This part is the middle of a servo motor's body: it holds the wound stator, carries its heat and 5 N m of torque to the front flange, and keeps out hose water; 2,000 are needed a year. Measured rearward from its front face, the steel stator stack is 62.09 mm across and runs from 14 to 69, with a 3.1 mm keyway at the underside, and its end turns are 58.7 across; the end pieces have pilots 62.95 across and 4 long with O-rings, and meet it at 0 and 83. The front piece has M4 screws on a 70 circle, at 30° and every 90° on, and the rear one has them on a 59 square; each also has a hole for a 3 mm dowel on a 70 circle, at 240° in the front piece and 300° in the rear one; four M5 heads, 8.5 across, sit against the front piece on a 75 circle at 45° and are tightened from behind. The body may be 70 wide, and the stack must stay tight from frost to 145 °C and must not turn even above that.

The stack must stay tight in a body with deep corner cut-outs. The section is constant, so it is extruded, sawn to 83 mm and bored. The 62 mm seat grips the stack 0.09 tight, about 102 MPa round the ring. The recesses for the M5 heads leave webs of 1.9 mm that see more, so the alloy is 6061-T6.

Each recess is 13.2 mm in from the flats and 40.5 long, which leaves room for screw and key. The bore ahead of the seat stays at its extruded 60.5 mm. Its edge is the stop for the stack, and it clears the end turns by 0.9.

Near 147 °C the fit lets go, so a reamed hole in the underside takes a 3 mm pin that enters the keyway. Both ends have a 63 mm pilot bore, four blind M4 threads and a dowel hole. The threads lie outside the O-rings, so they open no way for water.

The model, in CadQuery:

```python
"""Housing. Extruded stator housing. Origin: the middle of its front face."""

from math import cos, radians, sin, tan
import cadquery as cq

SIDE = 70
HALF = SIDE / 2
CORNER_R = 6
FLANGE_T = 9
HOUSING_L = 83
GROOVES, GROOVE_PITCH = 5, 13
GROOVE_W, GROOVE_DEPTH = 2, 0.5
LEAD_IN = 0.5
EDGE_BREAK = 0.3
HOUSING_Z = FLANGE_T
RECESS_L, RECESS_W, RECESS_R, RECESS_FLOOR_R = 40.5, 13.2, 5, 1  # clears the head of an ISO 4762 M5 screw
SCREW_PCD = 70
FLANGE_SCREW_ANGLE = 30
SHIELD_SCREW_PITCH = 59
TAP_DRILL = {2.5: 2.05, 3: 2.5, 4: 3.3}
THREAD_DEPTH = {2.5: 6.5, 3: 8, 4: 10}
DRILL_DEPTH = {2.5: 7.5, 3: 9.5, 4: 12}
DRILL_POINT = 118
DOWEL_ANGLES = (240, 300)
DOWEL_DEPTH = 5
DOWEL_PRESS_D = 2.98
PILOT_BORE = 63
PILOT_SEAT_L = 4.5
STATOR_D = 62
STACK_Z = 23
HOUSING_BORE = 60.5  # as extruded; the stator stops on it
STATOR_PIN_L, STATOR_PIN_Z, STATOR_PIN_ANGLE = 5, 70, 270  # flush with the underside; it clocks the stack and takes its torque


def polar(r, angle):
    return r * cos(radians(angle)), r * sin(radians(angle))


def square(pitch):
    return [(x * pitch / 2, y * pitch / 2) for x, y in ((1, 1), (-1, 1), (-1, -1), (1, -1))]


FLANGE_SCREWS = [polar(SCREW_PCD / 2, FLANGE_SCREW_ANGLE + 90 * k) for k in range(4)]
SHIELD_SCREWS = square(SHIELD_SCREW_PITCH)
FRONT_DOWEL, REAR_DOWEL = (polar(SCREW_PCD / 2, a) for a in DOWEL_ANGLES)


def turned(steps):
    """A turned piece, from its (diameter, z) corners."""
    return (
        cq.Workplane("XZ")
        .polyline([(d / 2, z) for d, z in steps])
        .close()
        .revolve(360, (0, 0, 0), (0, 1, 0))
    )


def blind_hole(d, depth, core=None, core_depth=None):
    """A hole down from z = 0: d to depth, then its drilled core and the drill's point."""
    core, core_depth = core or d, core_depth or depth
    steps = [(0, 0), (d, 0), (d, -depth)] + [(core, -depth), (core, -core_depth)] * (core != d)
    return turned(steps + [(0, -core_depth - core / 2 / tan(radians(DRILL_POINT / 2)))])


def tapped_hole(d):
    return blind_hole(d, THREAD_DEPTH[d], TAP_DRILL[d], DRILL_DEPTH[d])


def facing_front(hole, points, z):
    """Copies of a hole on a face that looks toward the shaft end."""
    flipped = hole.rotate((0, 0, 0), (1, 0, 0), 180)
    return [flipped.translate((x, y, z)) for x, y in points]


def facing_rear(hole, points, z):
    return [hole.translate((x, y, z)) for x, y in points]


def body_length(length):
    """A length of the body: a rounded square with shallow round grooves, chamfered at the rear end that makes the seam between housing and shield."""
    body = (
        cq.Workplane("XY")
        .box(SIDE, SIDE, length, centered=(True, True, False))
        .edges("|Z")
        .fillet(CORNER_R)
        .faces(">Z")
        .edges()
        .chamfer(EDGE_BREAK)
    )
    groove_r = (GROOVE_W ** 2 / 4 + GROOVE_DEPTH ** 2) / (2 * GROOVE_DEPTH)
    grooves = (
        cq.Workplane("XY")
        .center(HALF + groove_r - GROOVE_DEPTH, 0)
        .rarray(1, GROOVE_PITCH, 1, GROOVES)
        .circle(groove_r)
        .extrude(length)
    )
    for angle in (0, 90, 180, 270):
        body = body.cut(grooves.rotate((0, 0, 0), (0, 0, 1), angle))
    return body


seat, mouth = STACK_Z - HOUSING_Z, PILOT_BORE + 2 * LEAD_IN
recess = (  # room for a mounting screw and its key
    cq.Workplane("XY")
    .box(2 * RECESS_W, 2 * RECESS_W, RECESS_L, centered=(True, True, False))
    .edges("|Z")
    .fillet(RECESS_R)
    .faces(">Z")
    .edges()
    .fillet(RECESS_FLOOR_R)
)
bore = turned([
    (0, 0), (mouth, 0), (PILOT_BORE, LEAD_IN), (PILOT_BORE, PILOT_SEAT_L), (HOUSING_BORE, PILOT_SEAT_L), (HOUSING_BORE, seat),
    (STATOR_D, seat), (STATOR_D, HOUSING_L - PILOT_SEAT_L - LEAD_IN), (PILOT_BORE, HOUSING_L - PILOT_SEAT_L),
    (PILOT_BORE, HOUSING_L - LEAD_IN), (mouth, HOUSING_L), (0, HOUSING_L)])
screw_hole = tapped_hole(4)
dowel_hole = blind_hole(DOWEL_PRESS_D, DOWEL_DEPTH)
pin_hole = (
    cq.Workplane("YZ", origin=(HALF, 0, STATOR_PIN_Z - HOUSING_Z))
    .circle(DOWEL_PRESS_D / 2)
    .extrude(-STATOR_PIN_L)
    .rotate((0, 0, 0), (0, 0, 1), STATOR_PIN_ANGLE)
)

housing = body_length(HOUSING_L).cut(bore)
for x, y in square(SIDE):
    housing = housing.cut(recess.translate((x, y, 0)))
for hole in (
    *facing_front(screw_hole, FLANGE_SCREWS, 0),
    *facing_rear(screw_hole, SHIELD_SCREWS, HOUSING_L),
    *facing_front(dowel_hole, [FRONT_DOWEL], 0),
    *facing_rear(dowel_hole, [REAR_DOWEL], HOUSING_L),
    pin_hole,
):
    housing = housing.cut(hole)

result = housing
```
